A driverless shuttle has a hinged front bumper that works stop switches when it touches something. Behind its plastic shell, one part joins shell, number plate, hinge arms and switch rods.

Datum: the number plate's centre, on the shell's flat inner face.
- Number plate bolts, M6, at 105 mm each side and 57 mm up, pass through plate and shell. Nuts are welded behind.
- Two 4 mm hinge arms are welded on edgewise at 205 mm each side, from 80 mm below to 70 mm above.
- Two 20 mm switch rods are welded on at 230 mm each side, 68 mm below.
- A touch of up to 200 N may come at the middle, and the part must not take a set.
- It should be light, so that the bumper moves easily.
- Rain and spray; 100 a year.

All the joints lie on one flat face, so the carrier is a flat plate, laser-cut from 3 mm steel with no bends.

Its outline follows the joints. A leg on each side, 70 mm wide and 162 mm high, takes an arm and a rod next to each other. A 51 mm strip across the top joins the legs and holds the two plate bolts. Nothing is fastened below the strip in the middle, so that part is left open and the bumper stays light.

The strip settles the steel. With 200 N at the middle of the 410 mm between the arms, it sees 20.5 N m if I ignore the stiffness of its ends. On 76.5 mm³ this is 268 MPa. Mild steel with 235 MPa could stay bent; S355 springs back.

The 8 mm holes leave room for the M6 bolts and for centring the weld nuts. The plate is powder coated after welding.

CAD program (OpenSCAD, mm):

```openscad
// Bumper carrier.

$fn = 96;

SIDES = [1, -1];  // left, right
FRAME_TOP = 280;

PLATE_Z = 390;
NUMBER_HOLES = [for (s = SIDES) [s * 105, 57]];  // Japanese medium plate, 330 x 165, bolts 210 apart
HOLE_D = 8;
RAIL_X = 230;
CARRIER_T = 3;
BUMPER_ROD_Z = FRAME_TOP + 42;

low = BUMPER_ROD_Z - PLATE_Z - 18;
half = RAIL_X + 15;
top = 76;
leg_x = 175;     // inner side of each leg
bar_low = 25;    // underside of the crossbar

foot_r = 8;
top_r = 10;
inner_r = 20;
eps = 0.01;

module crossbar() {
    hull() {
        for (s = SIDES)
            translate([s * (half - top_r), top - top_r])
                circle(r = top_r);
        translate([-half, bar_low])
            square([2 * half, 1]);
    }
}

module leg() {
    hull() {
        for (x = [leg_x + foot_r, half - foot_r])
            translate([x, low + foot_r])
                circle(r = foot_r);
        translate([leg_x, bar_low - 1])
            square([half - leg_x, 1 + eps]);
    }
}

module outline() {
    // round the inner corners between legs and crossbar
    offset(r = -inner_r)
        offset(delta = inner_r)
            union() {
                crossbar();
                leg();
                mirror([1, 0]) leg();
            }
}

linear_extrude(height = CARRIER_T)
    difference() {
        outline();
        for (p = NUMBER_HOLES)
            translate(p)
                circle(d = HOLE_D);
    }
```
